A robot's air and signal conduit ends beside its turning tool flange, and this piece holds that end still. Datum: the tool's axis on the flange face; z up toward the arm, y toward the fixing side.

The joint's housing has a flat flank at y 55 mm, with M4 threads at x −12, z 72 and 102. Below it a ring of radius 54 turns, from z 16 to 36. The gripper sweeps everything under z −110.

The conduit's fitting has an M25 thread 12 long, a collar 35 across and a nut 32 across flats. Its axis should be level through (−17, 93, −34) and point outward, 55° from y toward −x, so that the loop leaves freely.

A snagged hose pulls with 150 N. Indoors, with dust and splashes. Make it for 200 a year.

Flank, shelf and fitting lie in three planes, so one 3 mm strip with two bends joins them. It is cut by laser, bent, tumbled and powder coated.

The upright part passes the turning ring with 1 mm to spare, then bends outward into a shelf level with the tool flange. The second bend runs askew by 55°, which aims the fitting without a third bend. The leg below it has a 25.5 mm hole and ends at z −56, well above the gripper.

An outward pull bends the upright most at the lower screw, 106 mm above the fitting: 150 × 106 = 15,900 N mm. There it is 57.4 mm wide, less the hole, which gives 15,900 / 79.4 = 200 MPa, 0.56 of S355's yield. Mild steel would leave little margin. Toward the shelf it tapers to 28 mm, as the moment falls too.

The model, in CadQuery:

```python
"""Hose bracket. Hangs from the tool joint's flank, so that only the thin lines wind round the stem. Its shelf is level with the tool flange, on z = 0. Here x = 0 runs through the two screws, which is x = -12 from the tool's axis; y and z count from that axis and the flange face."""

import math
import cadquery as cq

R = 55  # of the tool joint's drum
TOOL_H = 36
BRACKET_T, BRACKET_W, BRACKET_REACH, BRACKET_LEG, BRACKET_HOLE_AT = 3, 28, 90, 50, 28
BRACKET_ANGLE, BRACKET_SKEW = 90, 55
BRACKET_SCREWS = (36, 66)
BRACKET_FLANK_W = 58  # at the lower screw, where 150 N on the hose give 200 MPa, 0.56 of yield
CLEAR = {3: 3.4, 4: 4.5, 5: 5.5, 6: 6.6, 8: 9, 12: 13.5, 16: 17.5}


def tan(angle):
    return math.tan(math.radians(angle))


def polar(r, angle):
    return r * math.cos(math.radians(angle)), r * math.sin(math.radians(angle))


def bracket_leg():
    """The bracket's bent leg: origin in its hole on the outer face, z out of that face."""
    bend = 2 * BRACKET_T
    x, y = polar(bend, BRACKET_SKEW + 90)
    return cq.Plane(
        origin=(x, BRACKET_REACH + y, -bend - BRACKET_HOLE_AT),
        xDir=(*polar(1, BRACKET_SKEW), 0),
        normal=(*polar(1, BRACKET_SKEW + 90), 0),
    )


bend, foot, edge, slant = 2 * BRACKET_T, R + 2 * BRACKET_T, BRACKET_REACH, BRACKET_W / 2 * tan(BRACKET_SKEW)
leg_w = math.hypot(BRACKET_W, 2 * slant)

shelf = (
    cq.Workplane("XY")
    .polyline([(-BRACKET_W / 2, foot), (BRACKET_W / 2, foot), (BRACKET_W / 2, edge + slant), (-BRACKET_W / 2, edge - slant)])
    .close()
    .extrude(-BRACKET_T)
)

# bends up to the flank and down to the leg
inner = (
    cq.Workplane("XZ", origin=(0, foot, 0))
    .moveTo(0, -BRACKET_T / 2)
    .rect(BRACKET_W, BRACKET_T)
    .revolve(90, (0, BRACKET_T), (-1, BRACKET_T))
)
outer = (
    cq.Workplane(bracket_leg())
    .workplane(offset=-bend)
    .moveTo(0, -BRACKET_HOLE_AT - 1.5 * BRACKET_T)
    .rect(leg_w, BRACKET_T)
    .revolve(BRACKET_ANGLE, (0, -BRACKET_HOLE_AT), (-1, -BRACKET_HOLE_AT))
)

half = [(BRACKET_W / 2, BRACKET_T), (BRACKET_W / 2, 4 * BRACKET_T), (BRACKET_FLANK_W / 2, TOOL_H + BRACKET_SCREWS[0]), (BRACKET_W / 2, TOOL_H + BRACKET_SCREWS[1] + 9)]
flank = (
    cq.Workplane("XZ", origin=(0, R, 0))
    .polyline([*half, *[(-x, z) for x, z in reversed(half)]])
    .close()
    .extrude(-BRACKET_T)
    .edges("|Y")
    .filter(lambda e: e.Center().z > TOOL_H)
    .fillet(6)
    .pushPoints([(0, TOOL_H + z) for z in BRACKET_SCREWS])
    .hole(CLEAR[4])
)

leg = (
    cq.Workplane(bracket_leg())
    .moveTo(0, BRACKET_LEG / 2 - BRACKET_HOLE_AT)
    .rect(leg_w, BRACKET_LEG)
    .extrude(-BRACKET_T)
    .edges(cq.selectors.ParallelDirSelector(bracket_leg().zDir))
    .edges("<Z")
    .fillet(12)
    .pushPoints([(0, 0)])
    .hole(25.5)
)

result = shelf.union(inner).union(outer).union(flank).union(leg)
```
